- Keeps neighbouring rollers of a crossed roller bearing from rubbing on each other.
- Datum: the spacer's own middle, halfway between two rollers.
- Rollers: 36, each 4 mm in diameter and 3.9 mm long, at a straight pitch of 5.45 mm. Neighbours lie at right angles to each other, and each leans 3.5° from square to the spacer.
- Channel: two facing V-grooves that form a square of 4 mm, standing on its corner, with 1 mm reliefs at the inner and outer corners.
- The full circle of rollers and spacers needs about 1 mm of play in all, so that the last roller can be put in.
- Grease must reach both rollers. Output speed is 143 rpm at most.
- It may go in either way round.
- 36 in each bearing, 54,000 a year.

At 54,000 a year a small mould pays, and acetal slides well on steel. The spacer is a rounded square of 3.8 mm, so it has 0.1 mm on each side in the 4 mm channel.

Each face has a shallow cup of 4.1 mm diameter for a 4 mm roller, and the two cups stand at right angles. They are crowned by 3.5° both ways to follow the rollers' lean. The web between them is 1.42 mm: 36 x (5.45 - 4 - 1.42) gives about 1 mm of play round the circle. Webs are sorted by size and mixed to hold that sum. The cups are only about 0.3 mm deep, so the last roller can drop in between two spacers.

A 1 mm hole passes grease. The gate sits on a corner cut back to 1.7 mm from the middle, where a 0.5 mm stub touches neither raceway.

The model, in CadQuery:

```python
"""Spacer. A cup for a roller on each side, at right angles, crowned to the rollers' lean, and a grease hole between them. The gated corner lies on +x."""

import cadquery as cq

SPACER_W, SPACER_L, SPACER_CUP, SPACER_HOLE = 3.8, 2, 4.1, 1  # shallow cups, so that the last roller goes in between two spacers
SPACER_WEB = 1.42
SPACER_CROWN = 3.5
GATE_FLAT = 1.7  # from the spacer's middle to its gated corner, which is cut back so that a vestige of 0.5 stays off the raceways

spacer = (
    cq.Workplane("XY")
    .box(SPACER_W, SPACER_W, SPACER_L)
    .edges("|Z")
    .fillet(SPACER_W / 5)
    .faces(">Z")
    .workplane()
    .hole(SPACER_HOLE)
    .rotate((0, 0, 0), (0, 0, 1), 45)
)
gate = cq.Workplane("XY").box(SPACER_W, 2 * SPACER_W, 2 * SPACER_L, centered=(False, True, True))
spacer = spacer.cut(gate.translate((GATE_FLAT, 0, 0)))

for side, turn in ((1, -45), (-1, 45)):
    for lean in (SPACER_CROWN, -SPACER_CROWN):
        cup = (
            cq.Workplane("XY")
            .circle(SPACER_CUP / 2)
            .extrude(SPACER_W, both=True)
            .rotate((0, 0, 0), (1, 0, 0), 90 + lean)
            .translate((0, 0, side * (SPACER_WEB + SPACER_CUP) / 2))
            .rotate((0, 0, 0), (0, 0, 1), turn)
        )
        spacer = spacer.cut(cup)

result = spacer
```
